- The soft contact between a lift post and the underside of a plastic microplate. It keeps the plate from sliding or rattling as the lift moves.
- Seat: the post's flat top, 8.8 mm by 18 mm, in bare or anodised aluminium.
- Along one long side of the seat a lip rises 2.8 mm. It centres the plate and must stay at least 1.5 mm proud of the pad.
- Four pads share a pile of 5 kg, about 12 N each, and up to 33 N each if the lift stalls.
- Laboratory air, indoors.
- 3,200 a year.

A pad this small should need no fastener and no mould. I cut it from self-adhesive silicone sheet, which grips smooth plastic and stays soft.

It is 0.8 mm thick, so the lip still stands 2 mm proud and can centre the plate. At 7.2 × 14 mm it lies inside the 8.8 × 18 mm seat, with a little room for placing it by hand. A microplate is hollow below and stands on the rim of its skirt, so the pad goes close up to the lip, where that rim comes down. With a rim some 1.5 mm wide, about 21 mm² of the pad bears: it carries 12 N at about 0.6 MPa, and 33 N at 1.6 MPa. In silicone of medium hardness a layer this thin then sinks by roughly 0.1 mm and 0.2 mm, which does no harm. The corners have a 1 mm radius, because a sharp corner is where a stuck pad starts to peel.

CAD program (CadQuery, mm):

```python
"""Lift pad."""

import cadquery as cq

pad_size = (7.2, 14)
pad_t = 0.8

result = (
    cq.Workplane("XY")
    .rect(*pad_size)
    .extrude(pad_t)
    .edges("|Z")
    .fillet(1)
)
```
